Two of these bulging eyes give a toy robot its face. Each plugs into a round 4 mm hole, which runs 4.1 mm through the flat front of the head into its hollow inside; take that hole's centre as datum. The holes are 19.4 mm apart. A frame passes 7.2 mm above the datum, side skirts stand 9.8 mm outboard, and a brow hangs down from 11 mm ahead of the face, to 4.4 mm above the datum. Children push the eyes in by hand, before the frame and its brow go on, and will pull and knock them. At two a robot, that makes 400,000 a year.

An eye that looks solid would be a lump over 8 mm thick, which sinks and cools slowly in the mould. This one is cored from behind: a ring-shaped pocket, 6.1 mm deep, surrounds the stem and leaves the barrel a wall of about 1.4 mm. It is injection moulded in ABS, tough enough for knocks.

The barrel is 12.2 mm across and ends 8.8 mm ahead of the face, short of the brow. A domed lens lies 0.5 mm below its rim, so the rim takes the knocks. Behind the barrel a rounded block, 12.6 mm high and 17.8 mm wide, rests on the face. It clears the frame by 0.9 mm and the other eye by 1.6 mm. The block's front edge is rounded, so its flat front ends 0.3 mm short of the barrel's side at top and bottom. A barrel that only stood on that front would leave a gap up to 0.1 mm high there, which the mould can't form, so the barrel runs 0.5 mm back into the block.

The stem is 4.2 mm long. Three of its corners stand 0.2 mm over the hole's size and crush as it goes in, so a child can seat it and it still grips.

A loose eye is small enough for a young child to choke on, and a push fit can't rule out that one comes loose. The kit must be sold as unfit for children under three, with a small-parts warning on the box.

The model, in build123d:

```python
"""Eye. A barrel with a domed lens on a rounded block; z = 0 lies on the face, z points ahead, x down and y across the head."""

import math
from build123d import *

HOLE = 4.0  # every peg hole
CRUSH = 0.2  # interference of a push fit, on the diameter; it lies on narrow ribs, so a thumb overcomes it
SLIP = 0.1  # play of what slides on and then stands still in its seat
PEG_L = 4.2
EYE_Y = 9.7
EYE_D = 12.2
EYE_L = 8.8
STEM_R = 2.15  # radius of the stem's root, inside the pocket


def turned(profile):
    """A body of revolution about Z from its (radius, z) corners."""
    with BuildPart() as body:
        with BuildSketch(Plane.XZ):
            Polygon(*profile, align=None)
        revolve(axis=Axis.Z)
    return body.part


def hex_bar(af, profile):
    """A hexagon along Z, corners on X, trimmed to a turned profile."""
    heights = [z for _, z in profile]
    with BuildPart() as bar:
        with BuildSketch(Plane.XY.offset(min(heights))):
            RegularPolygon(af / 2, 6, major_radius=False)
        extrude(amount=max(heights) - min(heights))
        add(turned(profile), mode=Mode.INTERSECT)
    return bar.part


def hex_end(af, d, z0, z1):
    """A hexagonal shaft end with rounded corners, from its root z0 to its chamfered tip z1."""
    return hex_bar(af, [(0, z0), (d / 2, z0), (d / 2, z1 - math.copysign(0.4, z1 - z0)), (af / 2 - 0.2, z1), (0, z1)])


def ribbed(d, z0, z1):
    """A shank for a round hole d: a hexagon with three corners that stand proud and crush, and three that are cut back."""
    with BuildPart() as shank:
        add(hex_end(0.87 * (d + CRUSH), d + CRUSH, z0, z1))
        with BuildSketch(Plane.XY.offset(min(z0, z1))), PolarLocations(d - SLIP / 2, 3, start_angle=60):
            Rectangle(d, d)
        extrude(amount=abs(z1 - z0), mode=Mode.SUBTRACT)
    return shank.part


r = EYE_D / 2
with BuildPart() as eye:
    with BuildSketch():
        RectangleRounded(EYE_D + 0.4, 2 * EYE_Y - 1.6, 5.0)
    extrude(amount=3.0)
    fillet(eye.faces().sort_by(Axis.Z)[-1].edges(), 0.5)
    add(turned([(0, 2.5), (r, 2.5), (r - 0.06, EYE_L - 0.3), (r - 0.4, EYE_L), (r - 1.2, EYE_L), (r - 1.4, EYE_L - 1.3), (0, EYE_L - 1.3)]))  # runs back into the block, so no gap is left over its rounded edge
    with BuildSketch(Plane.XZ):
        with BuildLine():
            Polyline((0, EYE_L - 0.5), (0, EYE_L - 1.3), (r - 1.8, EYE_L - 1.3))
            TangentArc((0, EYE_L - 0.5), (r - 1.8, EYE_L - 1.3), tangent=(1, 0))
        make_face()
    revolve(axis=Axis.Z)
    add(turned([(STEM_R, 0), (r - 1.4, 0), (r - 1.5, EYE_L - 2.7), (STEM_R + 0.1, EYE_L - 2.7)]), mode=Mode.SUBTRACT)  # cored from behind
    add(ribbed(HOLE, 0, -PEG_L))

result = eye.part
```
